On the side of a robot's wrist a belt drive runs dry on a flat aluminium face. It needs a cover against coolant, swarf and knocks from workpieces. Datum: the first pulley's centre, on that face; x toward the second pulley.

- Face outline: radius 68 mm round the first pulley and 52 mm round the second, joined by tangents.
- Pulleys at x 0 and 99.5, each 52 mm across, up to 20 mm high.
- Idler 32 mm across, whose centre moves on a 2 mm radius round (51.75, 34). Its screw head is 21 mm high there.
- Threads: eight M5, 12 mm deep. Four lie 57 mm from the first centre at 90, 150, 210 and 270°, four lie 42 mm from the second at ±30 and ±85°.
- It may stand out by 32 mm at most, with no sharp edges or proud screw heads.
- 1,500 a year.

Knocks rule out thin sheet. This is a sand casting in A356 with a 5 mm roof. It is 28 mm high, which leaves 3 mm over the pulleys and keeps within the 32.

The outline follows the face, and the upper edge is rounded by 18 mm so that it glances off what it meets. The rim is 17 to 19 mm wide at the two ends, enough for the screws and a broad seat.

The idler reaches further out than the belt, so the room has a round bay for it, about 40 mm across. That clears the bearing in every position of its adjustment. It also narrows the rim to under 6 mm there. Coolant would creep between bare faces to the belt, so the rim gets an unbroken bead of sealant, on the belt's side of the screw holes. Each time the cover has been off, both faces are cleaned of the old bead and a new one is laid.

The eight screw holes are counterbored 21 mm deep. The heads disappear, and 7 mm of metal remains under them, so M5 × 16 screws enter the threads by 9 mm. Only the flat rim and the holes are machined. Where the counterbores cut through the rounded edge, they would leave sharp lips of 40 to 45°, which the brief rules out. So their mouths are rounded by 0.5 mm before painting. Paint goes on last.

The part in build123d (millimetres):

```python
"""Belt cover."""

import math
from functools import cache
from typing import NamedTuple
from build123d import *

STOCK = 3
EDGE = 0.5  # lead-in chamfer
PITCH = {3: 0.5, 4: 0.7, 5: 0.8, 6: 1, 8: 1.25, 10: 1.5, 12: 1.75, 16: 2, 20: 2.5}
CLEAR = {3: 3.4, 4: 4.5, 5: 5.5, 6: 6.6, 8: 9, 10: 11, 12: 13.5, 16: 17.5, 20: 22}
SINK = {4: 8, 5: 9.5, 6: 11, 8: 14.5}  # counterbores
X, Y, Z = Vector(1, 0, 0), Vector(0, 1, 0), Vector(0, 0, 1)


class Cut(NamedTuple):
    """Round machined features that enter a face; the plane's z points out of the metal."""
    kind: str  # skim (an open face), face, bore, seat (a bore with a fit), clear, tap, drill, ream
    at: Plane
    d: float  # diameter, or the screw's size for clear and tap
    depth: float = 0
    spots: tuple = ((0, 0),)
    sink: float = 0  # depth of a counterbore
    cored: float = 0  # diameter that is hollow already
    above: float = 0  # metal that stands over the plane
    through: bool = False
    fine: float = 0  # the pitch of a fine thread

    @property
    def pitch(self):
        return self.fine or PITCH[self.d]

    @property
    def drill(self):
        if self.kind == "tap":
            return round(self.d - self.pitch + 0.01, 1)
        return CLEAR[self.d] if self.kind == "clear" else self.d - 0.2 * (self.kind == "ream")


def polar(r, angle):
    return r * math.cos(math.radians(angle)), r * math.sin(math.radians(angle))


def facing(way, x=0, y=0, z=0, turn=0):
    """The plane through a point that looks along an axis. Its x is the piece's x, or its y on a plane that looks along x."""
    return Plane((x, y, z), (Y if way.X else X).rotate(Axis((0, 0, 0), way), turn), way)


CROSS = 99.5
FORK_R = 68
COVER_END_R = 52
BELT_COVER_HIGH = 28
IDLER = (CROSS / 2, 34)
IDLER_THROW = 2
IDLER_SCREW = (IDLER[0] + IDLER_THROW, IDLER[1])
BELT_COVER_SPOTS = [polar(FORK_R - 11, a) for a in (90, 150, 210, 270)] + [(CROSS + x, y) for x, y in (polar(COVER_END_R - 10, a) for a in (-85, -30, 30, 85))]
BELT_COVER_SCREWS = Cut("clear", facing(Z, z=BELT_COVER_HIGH), 5, BELT_COVER_HIGH, BELT_COVER_SPOTS, sink=BELT_COVER_HIGH - 7)
BELT_COVER_CUTS = [Cut("skim", facing(-Z, CROSS / 2 - 10), 240, above=STOCK), BELT_COVER_SCREWS]  # the skimmed rim takes a bead of sealant
MOUTH_R = 0.5  # rounds the counterbores' mouths, whose outer lips would be sharp


def rounded(corners):
    """Start, middle and end of each corner (x, y, radius) of an outline; a sharp corner has no middle."""
    out = []
    for k, (x, y, *r) in enumerate(corners):
        p = Vector(x, y)
        if not any(r):
            out.append((p, None, p))
            continue
        a, b = ((Vector(*corners[n % len(corners)][:2]) - p).normalized() for n in (k - 1, k + 1))
        half = math.radians(a.get_angle(b)) / 2
        out.append((p + a * (r[0] / math.tan(half)), p + (a + b).normalized() * (r[0] / math.sin(half) - r[0]), p + b * (r[0] / math.tan(half))))
    return out


def outline(corners, at=Plane.XY):
    """A sketch of lines with rounded corners."""
    points, edges = rounded(corners), []
    for (start, middle, end), (onward, _, _) in zip(points, points[1:] + points[:1]):
        if middle is not None:
            edges.append(Edge.make_three_point_arc(start, middle, end))
        if (onward - end).length > 1e-6:
            edges.append(Edge.make_line(end, onward))
    return at * Face(Wire(edges))


def teardrop(x0, r0, x1, r1, at=Plane.XY):
    """A sketch of two circles on the x axis and their tangents."""
    angle = math.degrees(math.acos((r0 - r1) / (x1 - x0)))
    a, b, c, d = (Vector(x, 0) + Vector(polar(r, s * angle)) for x, r, s in ((x0, r0, 1), (x0, r0, -1), (x1, r1, -1), (x1, r1, 1)))
    return at * Face(Wire([Edge.make_three_point_arc(a, (x0 - r0, 0), b), Edge.make_line(b, c), Edge.make_three_point_arc(c, (x1 + r1, 0), d), Edge.make_line(d, a)]))


def spun(profile, at=Plane.XY):
    """The solid that a profile of (diameter, z, corner radius) sweeps about a plane's z."""
    return at * Solid.revolve(outline([(d / 2, *rest) for d, *rest in profile], Plane.XZ), 360, Axis.Z)


def turn(profile, at=Plane.XY, mode=Mode.ADD):
    revolve(at * outline([(d / 2, *rest) for d, *rest in profile], Plane.XZ), Axis(at.origin, at.z_dir), mode=mode)


def machine(cuts):
    """Takes faces, bores and holes off the piece that is being built."""
    for c in cuts:
        top, d = c.above, CLEAR[c.d] if c.kind == "clear" else c.d
        profile = [(0, top), (d, top), (d, -c.depth), (0, -c.depth)]
        if c.kind == "seat":
            profile[1:2] = [(d + 2 * EDGE, top), (d, -EDGE)]
        if c.sink:
            wide = SINK[c.d] if c.kind == "clear" else CLEAR[c.d]
            profile[1:2] = [(wide, top), (wide, -c.sink), (d, -c.sink)]
        if c.kind in ("tap", "ream") and not c.through:
            end = c.depth + (2.5 * c.pitch if c.kind == "tap" else 1)
            profile[-1:] = [(c.drill, -c.depth), (c.drill, -end), (0, -end - 0.3 * c.drill)]
        if c.kind == "drill" and not c.through:
            profile[-1] = (0, -c.depth - 0.3 * d)
        one = spun(profile)
        add([c.at.location * Pos(*s) * one for s in c.spots], mode=Mode.SUBTRACT)


@cache
def belt_cover_skin():
    with BuildPart() as skin:
        loft([teardrop(0, FORK_R - less, CROSS, COVER_END_R - less, facing(Z, z=z)) for z, less in ((-STOCK, 0), (BELT_COVER_HIGH, 2))])
        fillet(skin.edges().group_by(Axis.Z)[-1], 18)
    return skin.part


@cache
def belt_cover_room():
    with BuildPart() as room:
        loft([teardrop(0, FORK_R - 19 - less, CROSS, COVER_END_R - 17 - less, facing(Z, z=z)) for z, less in ((-STOCK - 1, 0), (BELT_COVER_HIGH - 5, 2))])
        fillet(room.edges().group_by(Axis.Z)[-1], 4)
        turn([(0, -STOCK - 1), (41, -STOCK - 1), (39, 17.5, 2), (14, 22.5, 2), (0, 22.5)], facing(Z, *IDLER_SCREW))
    return room.part


with BuildPart() as cover:
    add(belt_cover_skin())
    add(belt_cover_room(), mode=Mode.SUBTRACT)
    machine(BELT_COVER_CUTS)
    # The mouths lie on the counterbores' walls, above z = 20
    mouths = cover.edges().filter_by(lambda e: (e @ 0.5).Z > 20 and any(math.dist(tuple(e @ 0.5)[:2], s) < SINK[5] / 2 + 0.1 for s in BELT_COVER_SPOTS))
    fillet(mouths, MOUTH_R)

result = cover.part
```
